- Holds the front glass of a camera lens in its tube, and is seen from outside.
- Datum: the tube's front rim; distances run backward.
- Tube thread: M40.5 x 0.5, from the rim to 6.8 mm deep. At 7.8 mm the bore steps in to 36 mm.
- The first 2.8 mm of thread must stay free for filters.
- Glass: 35.95 mm diameter, convex front of 47 mm radius, crown 3.5 mm deep. Keep 34.4 mm of it clear; on that circle the surface is 6.76 mm deep.
- Fitted and removed from the front with a spanner.
- It faces the light, so it must not glare. Outdoor use, -20 to +40 °C.
- One per lens, 5,000 a year.

The filter thread is already there, so the retainer uses its inner end. It is a ring of aluminium 6061-T6, turned from tube and parted, 3.56 mm long. Its front face lies 3.2 mm below the rim and leaves the filters their thread.

It must stop on the glass and on nothing else. Its rear face touches the convex surface with the edge of a 34.4 mm bore and stays 1 mm clear of the step in the tube. A 0.8 mm chamfer on the leading end starts the full thread 5.96 mm deep, 0.84 mm before the tube's thread runs out, so the thread cannot jam first.

Towards the front the bore flares to 38.8 mm, which keeps the ring out of slanting light. Two slots, 1 mm wide and 0.8 mm deep, take the spanner. Black anodising deals with glare.

The model, in CadQuery:

```python
"""Front retainer. Its origin is in its rear face, with Z toward the front.

RETAINER_Z, RETAINER_TOP_Z and the glass vertices are heights in the lens, where the tube's front rim is at 101.
"""

from math import sqrt
import cadquery as cq

EDGE = 0.3
OVERRUN = 0.5  # room ahead of the ring's thread, so that only the glass stops it
SPANNER_W, SPANNER_H = 1, 0.8
FOCUS_D = 58
FILTER = 40.5
RETAINER_TOP_Z = 97.8
RETAINER_MOUTH = 38.8
RETAINER_LEAD = OVERRUN + EDGE  # chamfer that keeps its thread off the end of the filter thread
RETAINER_EDGE = 0.2  # the narrow top face has no room for a full EDGE
FRONT_CLEAR = 34.4
FRONT_FACES = ((97.5, 47), (92.5, 253))


def surface_z(face, d):
    """Height of a glass surface at a diameter."""
    vertex, radius = face
    return round(vertex - radius + sqrt(radius**2 - d**2 / 4), 2)


RETAINER_Z = surface_z(FRONT_FACES[0], FRONT_CLEAR)
length = RETAINER_TOP_Z - RETAINER_Z
z = length - SPANNER_H

result = (
    cq.Workplane("XZ")
    .polyline([
        (FRONT_CLEAR / 2, 0),
        (FILTER / 2 - RETAINER_LEAD, 0),
        (FILTER / 2, RETAINER_LEAD),
        (FILTER / 2, length - RETAINER_EDGE),
        (FILTER / 2 - RETAINER_EDGE, length),
        (RETAINER_MOUTH / 2, length),
        (FRONT_CLEAR / 2 + 0.1, 0.6),
    ])
    .close()
    .revolve(360, (0, 0, 0), (0, 1, 0))
    .cut(
        cq.Workplane("XY", origin=(0, 0, z))
        .box(FOCUS_D, SPANNER_W, SPANNER_H, centered=(True, True, False))
    )
)
```
